Between a joint's ball and whatever its M14 screw clamps it to, a ring must fill a gap of 5.5 mm and let the joint tilt 10.5° each way. The ball is 25.4 mm across, with flat ends 16.8 mm wide that lie 9.5 mm from its centre, and the fixed race round it ends 6.7 mm from the centre; the other side of the ring meets a screw head 21 mm wide, a washer or a flat steel face. The screw is tightened to a nominal 46 kN at most, give or take a quarter, suspension and steering add up to 5 kN across, and 960 rings are needed a year for outdoor use.

The small flat on the ball decides the material. Between a 14.2 mm bore and a 16.8 mm tip only 63 mm² remain, and 46 kN on that is 730 MPa. Structural steel would crush, so the ring is 42CrMo4, hardened and tempered to 46 HRC, with a yield of about 1,350 MPa. It needs most of that: the screw's scatter can raise the 730 to 910 MPa, and 5 kN across the ball, 9.5 mm from the tip, can bend another 210 MPa into the tip's edge, about 1,120 MPa in all.

The other end is 22 mm wide, and 16.2 mm at the bore's mouth, which spreads the 46 kN over 174 mm², about 265 MPa, on softer neighbours, or about 330 MPa under the narrower screw head. A 2 mm land keeps that end stiff; from there the ring tapers to the tip. A straight 22 mm ring would come within about 0.6 mm of the race at full tilt. The taper leaves over 1 mm.

The bore has a 45° chamfer of 1 mm at the wide end only, where a screw head can bear directly on the ring. The fillet under an M14 head reaches out to 15.7 mm, so a sharp, hardened 14.2 mm edge would cut into it and could start a crack in the screw. The chamfer opens the mouth to 16.2 mm. One of 0.8 mm would clear the fillet by only 0.05 mm a side, and the ring can sit 0.1 mm off the screw's centre.

It is turned from bar and parted off in one chucking, then hardened, tumbled and coated with zinc flake against rust.

The model, in build123d:

```python
"""Ball spacer."""

from math import radians, sin, tan
from build123d import *

SPACER_BORE, SPACER_D, SPACER_TIP, SPACER_LAND, SPACER_H = 14.2, 22, 16.8, 2, 5.5
SPACER_CHAMFER = 1  # clears the fillet under a screw's head
Z = Vector(0, 0, 1)


def spot(place, *point):
    return (place * Pos(*point)).position


def heading(place, way=Z):
    return spot(place, *way) - place.position


def path(points, close=False):
    """Lines through points (x, y) or (x, y, corner radius)."""
    corners, stops = [Vector(*p[:2]) for p in points], []
    for k, (p, here) in enumerate(zip(points, corners)):
        if len(p) < 3 or not p[2]:
            stops.append((here, None, here))
            continue
        back, on = (corners[k - 1] - here).normalized(), (corners[(k + 1) % len(points)] - here).normalized()
        half = radians(back.get_angle(on)) / 2
        reach = p[2] / tan(half)
        stops.append((here + back * reach, here + (back + on).normalized() * (p[2] / sin(half) - p[2]), here + on * reach))
    edges = []
    for k, stop in enumerate(stops):
        if stop[1] is not None:
            edges.append(Edge.make_three_point_arc(*stop))
        if close or k + 1 < len(stops):
            edges.append(Edge.make_line(stop[2], stops[(k + 1) % len(stops)][0]))
    return Wire(edges)


def outline(points, plane=Plane.XY):
    """A closed sketch through points, facing along the plane's normal."""
    area = sum(a[0] * b[1] - b[0] * a[1] for a, b in zip(points, [*points[1:], points[0]]))
    return plane * Face(path(points if area > 0 else points[::-1], close=True))


def turn(profile, mode=Mode.ADD, place=Location()):
    """Revolves (radius, z) points about the place's z axis."""
    revolve(place * outline(profile, Plane.XZ), Axis(place.position, heading(place)), mode=mode)


with BuildPart() as spacer:
    turn([(SPACER_BORE / 2 + SPACER_CHAMFER, 0), (SPACER_D / 2, 0), (SPACER_D / 2, SPACER_LAND), (SPACER_TIP / 2, SPACER_H), (SPACER_BORE / 2, SPACER_H),
          (SPACER_BORE / 2, SPACER_CHAMFER)])

result = spacer.part
```
